In a four-pole breaker, the neutral pole has no release of its own. Its latch holds the closing linkage until the neighbouring pole trips it.

Datum: a 2 mm pivot pin and the pole's middle plane. A pawl presses on the latch 7.6 mm from the pin, 63 degrees below forward, straight at the pin with about 5 N. The latch must let go after roughly 4 degrees. The pawl lies 2.1 to 4.1 mm right of the middle.

A light coil spring, 2.8 mm across, pushes it back; its axis lies 9 mm above the pin and 3.9 mm right of the middle, its end 2 mm behind the pin. A stop face lies 6 mm above the pin, 4.1 to 6.8 mm forward.

The neighbour's 1.5 mm trip pin lies 10.5 mm from the pivot, 20.5 degrees above forward. It ends 5.2 mm left of the middle and moves down; the latch follows only after 9 degrees. A like pin, 8.7 mm out at the same angle, must be fixed in the latch and point left. Side walls stand 7.6 mm either way. On the same pin, the contact arm reaches 0.75 mm right of the middle, and a boss on the right wall begins at 4.8 mm. Arcs burn nearby. 200,000 a year.

Several small faces must keep their angles to each other, so I mould them in one piece. PBT with 30 % glass is stiff and takes up little moisture, which matters for a latch edge. With arcs nearby it must be a flame-retardant grade, UL 94 V-0.

The nose overlaps the pawl by 0.55 mm. At 7.6 mm radius that is 4 degrees. The hub is 3.7 mm long and runs on the pin with 0.1 mm play, so the 2 mm thick lever does not tilt much.

Above the pin, a pad with a peg centres the spring. In front, a lug meets the stop face and sets the rest position.

The trip pin is pressed into a socket, in a bore 0.015 mm under its 1.5 mm. Below it a paddle reaches 7.2 mm to each side, so the neighbour's pin has 2 mm to land on. The paddle is set 9 degrees lower than that pin, which gives the free travel.

The model, in build123d:

```python
"""Neutral latch."""

from math import acos, atan2, cos, degrees, dist, radians, sin, tan
from build123d import *

PITCH = 18
HALF = PITCH / 2
DRAFT = 0.5
FLOOR = 7.6
PLAY = 0.15
PIN_D = 2
PIN_BOSS = 4.8
TIGHT = 0.015
AXLE = (61, 32.5)
SWING = 80
CRANK_R, CRANK_ANGLE = 3.8, 35
PIVOT = (49.5, 51.5)
PAWL_PIN, LINK_EYE = (9.9, -3.5), (7.6, -6.7)
PLATE_X, LEVER_X = (-4.6, -2.1), (2.1, 4.1)
OVERLAP = 0.55
TAIL = 7.2
FIT, AXLE_FIT, LINK_FLEX = 0.1, 0.04, 0.05  # play of the five running bores and of the axle's seats; what the loaded link gives
RESET = 9  # at off the link draws the pawl this far back from the latch: twice what the bores' play takes
ARM_T = 1.5
TRIP_GAP = 0.7
SPRING_U, SPRING_Z = (-2.5, 5), 9
LATCH_SPRING_U, LATCH_PEG_X = (-2, 5.5), (2.9, 4.9)
POST_FRONT, POST_LOW, FEELER_U, FEELER_R = 6.8, 6, -17, 1.05
COUPLER_D, COUPLER_X, COUPLER_ANGLE, COUPLER_R = 1.5, (0.8, 12.8), 20.5, {1: 10.5, -1: 8.7}  # COUPLER_R: to the right, to the left
LAG, NEUTRAL_LAG = 4, 9  # a latch turns so far before it takes its neighbour along: a bimetal has only its own to move, and the neutral's goes last
RUNNER_T = 1
FOOT_Z = 62.8
BIMETAL_T = 0.5
BIMETAL_ROOT = (4.8, FOOT_Z - RUNNER_T / 2 - BIMETAL_T)
STRIKER_TOP = 44.9


def turn(point, angle, about=(0, 0)):
    """A point given from `about`, turned round it."""
    c, s = cos(radians(angle)), sin(radians(angle))
    return (about[0] + point[0] * c - point[1] * s, about[1] + point[0] * s + point[1] * c)


def heading(a, b):
    return degrees(atan2(b[1] - a[1], b[0] - a[0]))


def corner(a, b, from_a, from_b):
    """The point at these distances from a and b, left of the way from a to b."""
    d = dist(a, b)
    return turn((from_a, 0), heading(a, b) + degrees(acos((from_a**2 + d**2 - from_b**2) / (2 * from_a * d))), a)


def main(point):
    return turn(point, 0, PIVOT)


def box(u0, u1, z0, z1):
    return [(u0, z0), (u1, z0), (u1, z1), (u0, z1)]


CRANK, CRANK_ON = (turn((CRANK_R, 0), CRANK_ANGLE + a, AXLE) for a in (0, SWING))
EYE = turn((LINK_EYE[0] - PAWL_PIN[0], LINK_EYE[1] - PAWL_PIN[1]), RESET, main(PAWL_PIN))
LINK_L = dist(CRANK, EYE)
LOST = (5 * FIT + AXLE_FIT) / 2 + LINK_FLEX  # when on, the springs take up all play; the trip gaps count from there
CLOSE = heading(PIVOT, corner(PIVOT, CRANK_ON, dist((0, 0), LINK_EYE), LINK_L - LOST)) - heading((0, 0), LINK_EYE)
FEELER = turn((FEELER_U, BIMETAL_ROOT[1] + BIMETAL_T + TRIP_GAP + FEELER_R - PIVOT[1]), -CLOSE)
NOSE_R = (dist((0, 0), PAWL_PIN) ** 2 - TAIL**2) ** 0.5  # the pawl's tail presses straight at the main pin
NOSE_ANGLE = heading((0, 0), corner(PAWL_PIN, (0, 0), TAIL, NOSE_R))


def side(x=0, origin=(0, 0)):
    """The plane of the side outlines at x, for a piece whose origin is that point of the outline."""
    return Plane((x, origin[0], -origin[1]), x_dir=(0, -1, 0), z_dir=(-1, 0, 0))


def prism(outline, x0, x1, draft=DRAFT):
    """A side outline (points or a face) extruded from x0 to x1, narrowing by the draft."""
    wire = outline.outer_wire() if isinstance(outline, Face) else Wire.make_polygon(outline)
    end = wire.offset_2d(-abs(x1 - x0) * tan(radians(draft)), kind=Kind.INTERSECTION) if draft else wire
    return Solid.make_loft([side(x0) * wire, side(x1) * end], ruled=True)


def cone(centre, radius, x0, x1, draft=DRAFT):
    plane, height = Plane((x0, -centre[0], centre[1]), z_dir=(x1 - x0, 0, 0)), abs(x1 - x0)
    return Solid.make_cone(radius, radius - height * tan(radians(draft)), height, plane) if draft else Solid.make_cylinder(radius, height, plane)


def block(outline, x0, x1, mode=Mode.ADD, draft=DRAFT):
    add(prism(outline, x0, x1, draft), mode=mode)


def post(centre, radius, x0, x1, mode=Mode.ADD, draft=DRAFT):
    add(cone(centre, radius, x0, x1, draft), mode=mode)


def bore(centres, diameter, x0=-HALF, x1=HALF):
    add([cone(centre, diameter / 2, x0, x1, 0) for centre in centres], mode=Mode.SUBTRACT)


neutral = True

seat, pad = SPRING_U[0], LATCH_SPRING_U[0]
paddle = [turn(p, COUPLER_ANGLE - (NEUTRAL_LAG if neutral else LAG)) for p in box(7.8, 11.2, -COUPLER_D / 2 - 1.2, -COUPLER_D / 2)]
socket = [*paddle[:2], *[turn(p, COUPLER_ANGLE) for p in ((12.1, -1), (12.1, 1.55), (7.1, 1.55), (7.1, -1))]]
anvil = [turn((u, STRIKER_TOP + TRIP_GAP - PIVOT[1] + z), -CLOSE) for u, z in box(-15.8, -14, 0, 1.8)]
feeler = [(-9.8, 12), (FEELER[0] + 0.8, FEELER[1] + 0.4), (FEELER[0] - 0.8, FEELER[1] - 0.4), (-11.4, 10.2)]
with BuildPart() as part:
    post((0, 0), 2.4, LEVER_X[0], PIN_BOSS - 0.2, draft=0)
    post((0, 0), 2.4, LEVER_X[0], ARM_T / 2 + PLAY, draft=0)
    block([turn(p, NOSE_ANGLE) for p in ((0, -2), (NOSE_R - 0.04, -1.2), (NOSE_R - 0.04, OVERLAP), (0, 1.2))], *LEVER_X, draft=0)
    block([(0, 0), (seat, 6), (seat, 11.3), *([(-5, 11.3)] if neutral else feeler), (-5, 8), (-2, 0)], *LEVER_X, draft=0)
    for front, half in ((pad, 1.6), (pad + 1.3, 0.45)):  # the spring's pad and peg
        block(box(seat - 1, front, SPRING_Z - half, SPRING_Z + half), *LATCH_PEG_X, draft=0)
    block([(0, -1.2), paddle[0], (8, 3.5), (POST_FRONT, POST_LOW), (5.4, POST_LOW), (5, 3.5), (0, 1.5)], *LEVER_X, draft=0)
    for way in (-1, 1):
        block(socket, LATCH_PEG_X[0], way * PLATE_X[0])
        block(paddle, LATCH_PEG_X[0], way * (FLOOR - 0.4))
    if not neutral:
        block([anvil[3], anvil[0], anvil[1], (0, -1.8), (0, 1.8), anvil[2]], *LEVER_X, draft=0)
        block(anvil, LEVER_X[0], ARM_T / 2 + 0.35, draft=0)
        post(FEELER, FEELER_R, -0.9, LEVER_X[1], draft=0)
    bore([(0, 0)], PIN_D + FIT)
    for way, radius in COUPLER_R.items():
        bore([turn((radius, 0), COUPLER_ANGLE)], COUPLER_D - TIGHT, way * COUPLER_X[0], way * HALF)

result = part.part
```
